Four quarter-shells, bonded together, cover the centre electronics of a small four-rotor aircraft and brace its motor stations to the deck. This is one hand of them, 12 a year. The datum is the deck's centre, on its top face; the quarter fills positive x and y.

It meets its neighbours at the planes x = 0 and y = 0. Below, it rests on two ears at (145, 152.5) and (185, 152.5), level with the deck, and on the deck at (41, 68). All three have 4.8 mm holes for M3 screws from below.

The autopilot reaches 50 mm high within 20 mm of the centre, and battery leads pass along y = 0. A cross tube at x 60 with its clamps stands 17 mm high. A sensor box has its corner at (114, 56). The frame tubes carry the 30 N rotor thrust; the shell only adds stiffness, in the rotors' inflow.

A thin double-curved shell at 12 a year means sintered PA12; a mould would never pay. The wall is 1.1 mm and the section a full arch, for stiffness at little weight. It rises to 92 mm at the crown and runs down to the motor. Its lower edge stays above 20 mm until it is past the cross tube, then drops to the foot.

The foot is a 70 × 41 × 3 mm pad with a window between its two screw bosses, which hold threaded inserts. A 6 mm column takes the third screw at the deck. A sintered and bonded shell can be 0.9 mm out at its feet, and the 4.8 mm holes absorb that.

At the seams the wall thickens to 2.5 mm and keeps a rim for adhesive. Two 4 mm pegs on each seam locate the neighbour while it cures. A notch, 16 mm wide in this quarter and 50 mm high, lets the battery leads through. Beyond x 172 the tip is solid.

The part in FreeCAD (millimetres):

```python
"""Arm. Its pegs enter both neighbours."""

import math
import FreeCAD as App
import Part
from FreeCAD import Vector

ROTOR_X, ROTOR_Y = 165, 170
INSERT_D = 4
INSERT_HOLE = 8
BOSS_D = 9
MOTOR_CLAMP_PITCH = 40
SHELL_SCREW_IN = 17.5
ARM_WALL, ARM_FULLNESS = 1.1, 2.4
ARM_ROWS = [(0, -20, 86, 24, 92), (20, -18, 87, 24, 91), (40, -11, 92, 24, 89), (60, 2, 105, 27, 85), (80, 22, 126, 29, 79), (100, 46, 149, 23, 71),
            (120, 71, 171, 10, 61), (140, 100, 184, 2, 48), (160, 129, 187, 2, 32), (178, 149, 186, 2, 17), (192, 160, 182, 2, 6)]
ARM_FOOT, ARM_FOOT_SHIFT, ARM_BOSS_H = (70, 41, 3), (2, -1.5), 8
ARM_SEAM, ARM_RIM, ARM_SOLID_FROM = 2.5, 8, 172
FOOT_WINDOW, FOOT_WINDOW_X = (20, 26), 160  # between the two screw bosses, under the shell
ARM_COLUMN, ARM_COLUMN_D = (41, 68), 6
ARM_LIP, ARM_LIP_ROWS = 3, 3  # the lower edge flares out under the crown
PEG_D = 4
PEG_L = 4
CROSS_PEGS, LONG_PEGS = [(30, 80), (74, 48)], [(12, 73), (41, 59)]  # y or x, and height over the deck
ARM_NOTCH = (32, 50)  # cable way between the arms: width, height over the deck
PLATE_CORNER = 6
BLOCK = 10
SIDES = (-1, 1)
X, Y, Z = Vector(1, 0, 0), Vector(0, 1, 0), Vector(0, 0, 1)


def sin(degrees):
    return math.sin(math.radians(degrees))


def cos(degrees):
    return math.cos(math.radians(degrees))


def rounded_box(size, corner, axis, radius):
    """A box whose edges along the axis are rounded."""
    box = Part.makeBox(*size, corner)
    edges = [e for e in box.Edges if abs(e.tangentAt(e.FirstParameter).dot(axis)) > 0.9]
    return box.makeFillet(radius, edges)


MOTOR_CLAMP_X = [ROTOR_X + c * MOTOR_CLAMP_PITCH / 2 for c in SIDES]
SHELL_SCREWS = [(x, ROTOR_Y - SHELL_SCREW_IN) for x in MOTOR_CLAMP_X]


def arch(x, y0, y1, z0, z1):
    """An arm's section: a full arch over a straight base."""
    turns = [180 * k / 12 for k in range(13)]
    power = 2 / ARM_FULLNESS
    points = [Vector(x, (y0 + y1) / 2 + (y1 - y0) / 2 * math.copysign(abs(cos(t)) ** power, cos(t)), z0 + (z1 - z0) * abs(round(sin(t), 9)) ** power) for t in turns]
    curve = Part.BSplineCurve()
    curve.interpolate(Points=points, Parameters=[float(k) for k in range(13)])
    return Part.Wire([curve.toShape(), Part.makeLine(points[-1], points[0])])


def arm_body(wall):
    """The arm's outside, or with a wall the room in it, which is open below; it runs on past the seam so that the halves meet smoothly."""
    rows = [(-r[0], *r[1:]) for r in ARM_ROWS[2:0:-1]] + ARM_ROWS
    sections = []
    for k, (x, *sizes) in enumerate(rows[:-1] if wall else rows):
        before, after = rows[max(k - 1, 0)], rows[min(k + 1, len(rows) - 1)]
        inner, outer, _, top = (wall * math.hypot(1, (b - a) / (after[0] - before[0])) for a, b in zip(before[1:], after[1:]))
        sections.append(arch(x, sizes[0] + inner, sizes[1] - outer, sizes[2] - wall, sizes[3] - top))
    return Part.makeLoft(sections, True, False, False, 8)


def shell_quarter():
    """A quarter of the arched shell, from the crown to the foot over a motor; origin at the deck's centre."""
    _, y0, y1, edge, ridge = ARM_ROWS[0]
    foot_x, foot_y = ROTOR_X + ARM_FOOT_SHIFT[0], ROTOR_Y + ARM_FOOT_SHIFT[1]
    column = Vector(*ARM_COLUMN, 0)

    room = arm_body(ARM_WALL)
    room = room.common(Part.makeBox(ARM_SOLID_FROM - ARM_SEAM, 2 * ROTOR_Y, 4 * ridge, Vector(ARM_SEAM, ARM_SEAM, -2 * ridge)))
    room = room.cut(Part.makeCylinder(ARM_COLUMN_D / 2, 2 * ridge, column))
    room = room.cut(Part.makeBox(ARM_FOOT[0], ARM_WALL, 4 * ridge,
                                 Vector(foot_x - ARM_FOOT[0] / 2 + PLATE_CORNER, ROTOR_Y - SHELL_SCREW_IN - 1.5, -2 * ridge)))

    part = arm_body(0)
    part = part.common(Part.makeBox(2 * ROTOR_X, 2 * ROTOR_Y, 4 * ridge, Vector(0, 0, -2 * ridge)))
    part = part.cut(room)

    # the seams keep a rim for the adhesive
    half_w, half_h = y1 - ARM_RIM - 6, ridge - edge - 2 * ARM_RIM - 4
    part = part.cut(rounded_box((ARM_SEAM + 2, 2 * half_w, 2 * half_h), Vector(-1, -half_w, edge - 1 - half_h), X, 40))
    half_w, half_h = ARM_COLUMN[0], ridge - edge - 2 * ARM_RIM - 8
    part = part.cut(rounded_box((2 * half_w, ARM_SEAM + 2, 2 * half_h), Vector(-half_w, -1, edge - 1 - half_h), Y, 30))
    part = part.cut(rounded_box((ROTOR_X / 2, ARM_NOTCH[0], 2 * ARM_NOTCH[1]),
                                Vector(ARM_SEAM + 2, -ARM_NOTCH[0] / 2, -ARM_NOTCH[1]), X, ARM_RIM))

    inner, outer = ([Vector(row[0], row[2] + out, edge - 0.3) for row in ARM_ROWS[:ARM_LIP_ROWS]] for out in (-2 * ARM_WALL, ARM_LIP))
    outline = Part.Wire([
        Part.Arc(*inner).toShape(),
        Part.makeLine(inner[-1], outer[-1]),
        Part.Arc(*reversed(outer)).toShape(),
        Part.makeLine(outer[0], inner[0]),
    ])
    lip = Part.Face(outline).extrude(Vector(0, 0, ARM_WALL + 0.3))
    part = part.fuse(lip).removeSplitter()

    part = part.multiFuse([
        Part.makeCylinder(BOSS_D / 2, BLOCK, column),
        Part.makeCylinder(ARM_COLUMN_D / 2, edge + ARM_RIM, column),
        Part.makeCone(BOSS_D / 2, ARM_COLUMN_D / 2, BLOCK / 2, column + Vector(0, 0, BLOCK)),
    ]).removeSplitter()

    foot = rounded_box(ARM_FOOT, Vector(foot_x - ARM_FOOT[0] / 2, foot_y - ARM_FOOT[1] / 2, 0), Z, PLATE_CORNER)
    foot = foot.cut(rounded_box((*FOOT_WINDOW, ARM_FOOT[2] + 2),
                                Vector(FOOT_WINDOW_X - FOOT_WINDOW[0] / 2, foot_y - FOOT_WINDOW[1] / 2, -1), Z, PLATE_CORNER / 2))
    part = part.fuse(foot).removeSplitter()
    bosses = [Part.makeCylinder(BOSS_D / 2, ARM_BOSS_H, Vector(*p, 0)) for p in SHELL_SCREWS]
    part = part.multiFuse(bosses).removeSplitter()

    for p in SHELL_SCREWS:
        part = part.cut(Part.makeCylinder(INSERT_D / 2, ARM_BOSS_H - 1, Vector(*p, 0)))
    return part.cut(Part.makeCylinder(INSERT_D / 2, INSERT_HOLE, column))


PEGS = [*[(Vector(0, y, z), Vector(-1, 0, 0)) for y, z in CROSS_PEGS], *[(Vector(x, 0, z), Vector(0, -1, 0)) for x, z in LONG_PEGS]]

pegs = []
for origin, way in PEGS:
    pegs.append(Part.makeCylinder(PEG_D / 2, PEG_L, origin - way * (PEG_L / 2), way))
    pegs.append(Part.makeCone(PEG_D / 2, PEG_D / 4, PEG_L / 2, origin + way * (PEG_L / 2), way))

result = shell_quarter().multiFuse(pegs).removeSplitter()
Part.show(result)
```
